Design the middle piece of a universal joint that tows a deep-sea sonar vehicle. One is needed. Datum: the upper pin's axis, which lies across the vehicle.

- **Above**, a fork: gap 111 mm, flat floor 49 mm above the datum, from 75 mm aft of it to 45 mm ahead, where the fork ends. Two bushes go into our piece: 58 mm outside, 35 mm long, flanges 3 mm thick.
- **Below**, a clevis on a pin square to the first, 105 mm lower: gap 77 mm, flat floor 36 mm below that pin. Two bushes: 46 mm outside, 26 mm long, flanges 3 mm thick.

The joint must swing from 29° aft of plumb to 105° ahead, and 60° to each side, and stop there against the floors. Leave 1 mm of end play at each pin.

The tether can snatch with 50 kN anywhere in that range. The piece lives in sea water and is handled on deck.

The bushes and gaps set the lengths: 111 less two flanges and 1 mm of play makes the upper eye 104 mm long, and 77 makes the lower one 70.

A snatch led 60° aside is the worst: 43 kN × 0.105 m puts 4.5 kN m across the upper eye. I make that eye 96 mm across, the most that clears the floor. Counting 19 mm of metal on each side of the bore, the section through its pin sees about 73 MPa, and the lower eye, 70 mm across, 30 MPa in a straight pull. Stainless 316 yields at 205. The peak at the upper bore is higher, and is still to be tested.

The piece is milled from one block, so no weld lies in the load path. Its two outlines, cut square to each other, also form the stops. A horn lands on the fork's floor at 29° aft and a flank at 105° ahead. The body's lower corners land on the clevis at 60°.

Milled edges left sharp would cut hands on deck. So the outer edges are broken by 1 mm and the mouths of the bores by 0.5 mm. That shifts the stops by less than 0.1°, as their faces land almost flat.

The part in build123d (millimetres):

```python
"""Tow cross. The pitch eye lies along y at the origin, the yaw eye along x below it."""

from functools import cache
from math import acos, atan2, cos, degrees, hypot, radians, sin
from build123d import *

TOW_AFT = 29
TOW_AHEAD = 105
TOW_YAW = 60
TOW_BUSH_D = 46
PITCH_BUSH_D = 58
CROSS, CROSS_PITCH, PITCH_EYE_D, PITCH_EYE_L = 70, 105, 96, 104
HORN, HORN_ROOT, CROSS_FILLET = 67, -48, 12  # the stops: the cross's horn and corners land on the floors of fork and clevis
FORK_FLOOR = PITCH_EYE_D / 2 + 1
CLEVIS_FLOOR = CROSS / 2 + 1
EDGE_BREAK, MOUTH_BREAK = 1, 0.5  # outer edges, which hands meet on deck, and the mouths of the bores


def polar(r, angle):
    return r * cos(radians(angle)), r * sin(radians(angle))


def taut(*discs):
    """The outline of a band drawn taut round discs (x, y, radius), listed anticlockwise."""
    pairs = list(zip(discs, discs[1:] + discs[:1]))
    normals = [degrees(atan2(b[1] - a[1], b[0] - a[0]) - acos((a[2] - b[2]) / hypot(b[0] - a[0], b[1] - a[1]))) for a, b in pairs]
    with BuildSketch() as sketch:
        with BuildLine():
            for (a, b), normal, following in zip(pairs, normals, normals[1:] + normals[:1]):
                Line(*[Vector(disc[:2]) + Vector(polar(disc[2], normal)) for disc in (a, b)])
                if b[2]:
                    CenterArc(b[:2], b[2], normal, (following - normal) % 360)
        make_face()
    return sketch.sketch


def on_floor(floor, swing, aside):
    """The point of the cross, so far aside of an eye's axis, that lands on a floor when it has swung so far."""
    return aside, round((floor - 0.1 - aside * sin(radians(swing))) / cos(radians(swing)), 1)


@cache
def cross_side():
    """Seen along the pitch pin: a horn for the aft stop, and a flank for the fore one that lets the tether lead above level."""
    r, foot = CROSS / 2, -CROSS_PITCH - CROSS / 2 - 1
    horn, waist = on_floor(FORK_FLOOR, -TOW_AFT, -HORN), on_floor(FORK_FLOOR, TOW_AHEAD, r)
    with BuildSketch() as sketch:
        add(taut((*waist, 0), (0, 0, PITCH_EYE_D / 2), (*horn, 0), (-r, HORN_ROOT, 0)))
        Polygon((-r, HORN_ROOT), (-r, foot), (r, foot), waist, align=None)
        fillet([sketch.vertices().sort_by_distance((*corner, 0))[0] for corner in (waist, (-r, HORN_ROOT))], CROSS_FILLET)
    return sketch.sketch


@cache
def cross_front():
    """Seen along the yaw pin: as wide as the pitch eye is long, with a corner for each stop."""
    (y, z), top = on_floor(CLEVIS_FLOOR, TOW_YAW, PITCH_EYE_L / 2), PITCH_EYE_D / 2 + 1
    return taut((0, -CROSS_PITCH, CROSS / 2), (y, -CROSS_PITCH - z, 0), (y, top, 0), (-y, top, 0), (-y, -CROSS_PITCH - z, 0))


with BuildPart() as cross:
    for plane, outline, eye, bore, mode in ((Plane.XZ, cross_side(), 0, PITCH_BUSH_D, Mode.ADD), (Plane.YZ, cross_front(), -CROSS_PITCH, TOW_BUSH_D, Mode.INTERSECT)):
        with BuildSketch(plane):
            add(outline)
            with Locations((0, eye)):
                Circle(bore / 2, mode=Mode.SUBTRACT)
        extrude(amount=PITCH_EYE_L, both=True, mode=mode)
    chamfer([edge for axis in (Axis.X, Axis.Y) for face in cross.faces().filter_by(axis) for edge in face.inner_wires()[0].edges()], MOUTH_BREAK)
    rims = [edge for face in cross.faces().filter_by(Axis.Y) for edge in face.outer_wire().edges()]
    rims += [edge for face in cross.faces().filter_by(Axis.X) for edge in face.outer_wire().edges().sort_by(Axis.Z)[:3]]  # round the yaw eye
    chamfer([*rims, cross.edges().sort_by(Axis.X)[0]], EDGE_BREAK)  # the last is the horn's tip

result = cross.part
```
